Hired robot joints are replugged weekly and stood on their rear end. This cover closes that end over the drive board and cools its transistors. Heights run inward from the rear face; x and y from the axis.
- Rear plate: 80 mm across, seated at 7.5, with a 68.96 mm spigot 1.5 long reaching in; M2.5 pan heads (5 x 2.1) on a 74 circle at 111°, 157°, 291°, 337°.
- Transistors: faces at 7.4 along y = -22, x within 16.5, with a pad that wants a 1.6 gap.
- Sockets: 12.4 x 5.75 at (-14.5, 12.5), down to 1.4; 11.9 x 5 at (-9, 22.5) and 5.9 x 4.5 at (4, 22.5). Finger and thumb must reach each plug's ends.
- Other board parts reach down to 3.2, at y above -12; the board's screw heads reach down to 6.3.
- The harness may be pulled with 50 N; the plugs mustn't feel it.
- With the harness off, nothing may stand below the rear face.
- Yearly need: 1,200.

Heat and sockets want opposite things: thick metal under the transistors, thin metal at the plugs. The cover is therefore a turned disc of 6061-T6 with a pocket milled to a 1.5 mm floor. Below y = -14 the metal stays 5.8 mm high, which gives the pad its 1.6 mm gap and spreads the heat.

- A 69 mm recess, 1.7 mm deep, centres the cover on the spigot without bottoming.
- One window serves the single socket and one the pair. Each reaches 4.5 mm beyond the outer ends of its sockets and at least 1.2 mm beyond their sides; between the pair there is 4.1 mm.
- Two slots leave a bridge 4 mm wide for a cable tie. At 50 N over 5 mm it bends to 50 × 5 / 8 / 1.5 = 21 MPa, so the pull ends there.
- Notches 2.3 mm deep take the 2.1 mm screw heads, and the joint stands flat.

CAD program (OpenSCAD, mm):

```openscad
// Rear cover.

$fn = 192;

OD = 80;
EDGE = 0.3;  // broken edges, which mark the seams
COVER_H = 7.5;
FIXED_PCD = 74;
COVER_SCREW_ANGLES = [111, 157, 291, 337];
NOTCH_W = 5.5;  // for the cover's pan heads
NOTCH_H = 2.3;
M25_CLEAR = 2.9;
SPIGOT_D = 69;
COVER_FLOOR = 1.5;
COVER_ROOM_D = 66;
LAND_Y = -14;
LAND_H = 5.8;
COVER_FILLET = 6;
PORT_PLAY = 1.2;
PORT_GRIP = 4.5;  // room for finger and thumb at each plug's ends
PORT_R = 2;
TIE_Y = -10;  // a cable tie round the bridge between two slots takes the harness's pull off the plugs
TIE_PITCH = 7.5;
TIE_SLOT_L = 5;
TIE_SLOT_W = 3.5;

// Sockets: middle, body
POWER_SOCKET = [[-14.5, 12.5], [12.4, 5.75]];  // JST XH
SIGNAL_SOCKET = [[-9, 22.5], [11.9, 5]];  // JST PHD
BATTERY_SOCKET = [[4, 22.5], [5.9, 4.5]];  // JST PH
PORTS = [[POWER_SOCKET], [SIGNAL_SOCKET, BATTERY_SOCKET]];

eps = 0.01;


// Places on a bolt circle, with x pointing outward.
module around(pcd, angles) {
    for (a = angles)
        rotate(a) translate([pcd / 2, 0, 0]) children();
}

// A round-ended slot from the origin outward along x.
module open_slot(width) {
    hull()
        for (x = [0, width])
            translate([x, 0]) circle(d = width);
}

// The window in the cover for a row of sockets.
module port(sockets) {
    ends = [for (s = sockets, side = [-1, 1]) s[0].x + side * (s[1].x / 2 + PORT_GRIP)];
    length = max(ends) - min(ends);
    width = sockets[0][1].y + 2 * PORT_PLAY;
    translate([(min(ends) + max(ends)) / 2, sockets[0][0].y])
        offset(r = PORT_R)
            square([length - 2 * PORT_R, width - 2 * PORT_R], center = true);
}

module tie_slot() {
    hull()
        for (side = [-1, 1])
            translate([0, side * (TIE_SLOT_L - TIE_SLOT_W) / 2]) circle(d = TIE_SLOT_W);
}

module blank() {
    rotate_extrude()
        polygon([
            [0, 0],
            [OD / 2 - EDGE, 0],
            [OD / 2, EDGE],
            [OD / 2, COVER_H - EDGE],
            [OD / 2 - EDGE, COVER_H],
            [SPIGOT_D / 2 + EDGE, COVER_H],
            [SPIGOT_D / 2, COVER_H - EDGE],
            [SPIGOT_D / 2, LAND_H],
            [0, LAND_H],
        ]);
}

// What stays of the floor is the land that cools the MOSFETs.
module pocket() {
    offset(r = COVER_FILLET) offset(delta = -COVER_FILLET)
        intersection() {
            circle(d = COVER_ROOM_D);
            translate([-OD / 2, LAND_Y]) square(OD);
        }
}

difference() {
    blank();

    translate([0, 0, COVER_FLOOR])
        linear_extrude(LAND_H - COVER_FLOOR + eps) pocket();

    translate([0, 0, -eps])
        linear_extrude(COVER_FLOOR + 2 * eps) {
            for (sockets = PORTS)
                port(sockets);
            for (side = [-1, 1])
                translate([side * TIE_PITCH / 2, TIE_Y]) tie_slot();
        }

    around(FIXED_PCD, COVER_SCREW_ANGLES) {
        translate([0, 0, -eps])
            linear_extrude(NOTCH_H + eps) open_slot(NOTCH_W);
        translate([0, 0, -eps])
            cylinder(d = M25_CLEAR, h = COVER_H + 2 * eps);
    }
}
```
